- Top plate of a pipetting channel: it carries the piston's motor and is itself raised and lowered by a nut.
- Datum: the piston's axis; x toward the spine, y toward the free side.
- Spine below: two M3 at x 34.25, y -5 and 9; its back is at x 38.
- Motor, 20 mm square, on top: pilot 15 mm at x 18, y 2; M2 holes 16 apart. Two M2 screws hold it from below, at x 10, y 10 and x 26, y -6; at x 10, y -6 a head would meet the slide.
- Nut below: 10 mm boss at x 25, y 24, two M3 18 apart along x.
- Cable bushes for 6 mm holes: x 11, y 38 and 17.
- The piston's 5.5 mm screw head rises past the plate at the datum; the slide under it stops against the plate.
- The next channel begins at y -9.
- Load: 30 N at the nut; 35 N at the motor, along its axis.
- Half the channels are mirror images. 1,200 a year.

Mirrored channels would normally need two plates. I make every hole run straight through and add no counterbores, so the same plate turned over serves the other hand.

It is 6 mm 6061, milled, tumbled and anodised. The outline is 32 x 51.5 mm. It starts at x 6, which leaves 3 mm beside the piston's rising screw head, and ends at y -8.5, half a millimetre inside the channel's limit. One far corner is cut off.

The nut pulls 15 mm beyond the outer spine screw. Through the holes there, about 20 mm of width remains: 30 N x 15 mm / 122 mm³ is some 4 MPa. The motor thrusts with 35 N, 16.25 mm from the line of the spine screws. Over the spine's 21 mm, less two 3.4 mm holes, 14.2 mm of width remains: 35 N x 16.25 mm / 85 mm³ is some 7 MPa, so 6 mm is ample and also grips the cable bushes. The motor's bore is 15.1 mm, which centres it by its pilot; the nut's threads are cut in the plate itself.

The model, in OpenSCAD:

```openscad
// Motor plate.

$fn = 96;

SPINE_X = 30.5;
SPINE_T = 7.5;
SPINE_W = 21;
SHIFT = 2;
SHELF_T = 6;
PUMP = [18, SHIFT];
Z_SCREW = [25, 24];
LOOP_END = [11, 38];
SENSOR_LEAD = [11, 17];

h = SHELF_T / 2;
back = SPINE_X + SPINE_T;
low = SHIFT - SPINE_W / 2;
eps = 0.01;

function grid(a, b, at = [0, 0]) =
    [for (i = [-1, 1], j = [-1, 1]) at + [i * a / 2, j * b / 2]];

function row(pitch, count, at = 0) =
    [for (k = [0 : count - 1]) at + pitch * (k - (count - 1) / 2)];

module bore(d, z0, z1, points = [[0, 0]]) {
    for (p = points)
        translate([p[0], p[1], z0 - eps])
            cylinder(d = d, h = z1 - z0 + 2 * eps);
}

module outline() {
    offset(r = 2)
        offset(delta = -2)
            polygon([[6, low], [back, low], [back, 33], [17, 43], [6, 43]]);
}

difference() {
    translate([0, 0, -h])
        linear_extrude(height = SHELF_T)
            outline();
    bore(6, -h, h, [LOOP_END, SENSOR_LEAD]);
    bore(15.1, -h, h, [PUMP]);  // NEMA 8 seat
    bore(2.4, -h, h, grid(16, 16, PUMP));
    bore(10.2, -h, h, [Z_SCREW]);
    bore(3, -h, h, [for (x = row(18, 2, Z_SCREW[0])) [x, Z_SCREW[1]]]);
    bore(3.4, -h, h, [for (y = row(14, 2, SHIFT)) [SPINE_X + SPINE_T / 2, y]]);
}
```
